On a push spreader, a bar runs across between the two sides of the frame and carries both the parking leg and the foot of the handle column.

- Each end is welded square to a flat plate; the plates' inner faces are 303.9 mm apart.
- The leg's two ends are coped to fit a 22 mm round and are welded on 85 mm either side of the middle.
- The column's flat foot plate sits on top, held by three M6 bolts at the middle and 40 mm to each side, all parallel.
- Loads: 500 N across the bar at its middle when someone yanks the handle, and about 35 N·m of twist from the leg when parked full.
- Outdoor use, with fertilizer and salt.
- 30,000 a year.

The leg's copes fix the outside at 22 mm, so the wall is what I can choose. I take 22 x 1.5 mm mild steel tube, which welds easily. Treated as simply supported, 500 N over 304 mm gives 38 N·m. Even if a bolt hole lay at the most stressed fibre, about 291 mm³ of section modulus would remain, for 130 MPa against a yield of 235. The twist adds little: even if one end took all 35 N·m, the tube's torsion modulus of 928 mm³ would keep the shear to 38 MPa, and the two together to about 146 MPa.

The tube is sawn square to 303.9 mm, so that the end plates meet it without a gap to fill. Three 6.6 mm holes go straight through at 40 mm pitch, drilled in one jig so that they stay parallel and the foot plate drops on. Powder coat follows after welding, when the joints can be covered too.

CAD program (FreeCAD, mm):

```python
"""Crossbar, drawn along Z from its middle.

Y points down the frame's 60-degree slope, so the holes' normal is up in use.
"""

import math

import FreeCAD as App
import Part
from FreeCAD import Vector

TUBE = 22
TUBE_WALL = 1.5
PLATE = 3.04
M6_HOLE = 6.6
FRAME_Y = 166
FRAME_SLOPE = 60
CROSSBAR_L = 2 * (FRAME_Y - PLATE) - TUBE
FOOT_BOLTS = (-40, 0, 40)


def straight(d, wall, start, end):
    """A length of tube along Z."""
    base = Vector(0, 0, start)
    outer = Part.makeCylinder(d / 2, end - start, base)
    inner = Part.makeCylinder(d / 2 - wall, end - start, base)
    return outer.cut(inner)


def drill(d, normal, places, length=60):
    """Drills to subtract, centred on each place along the normal."""
    return [
        Part.makeCylinder(d / 2, length, place - normal * (length / 2), normal)
        for place in places
    ]


angle = math.radians(FRAME_SLOPE - 180)
normal = Vector(math.cos(angle), math.sin(angle), 0)

bar = straight(TUBE, TUBE_WALL, -CROSSBAR_L / 2, CROSSBAR_L / 2).cut(
    drill(M6_HOLE, normal, [Vector(0, 0, z) for z in FOOT_BOLTS])
)

result = bar
Part.show(result)
```
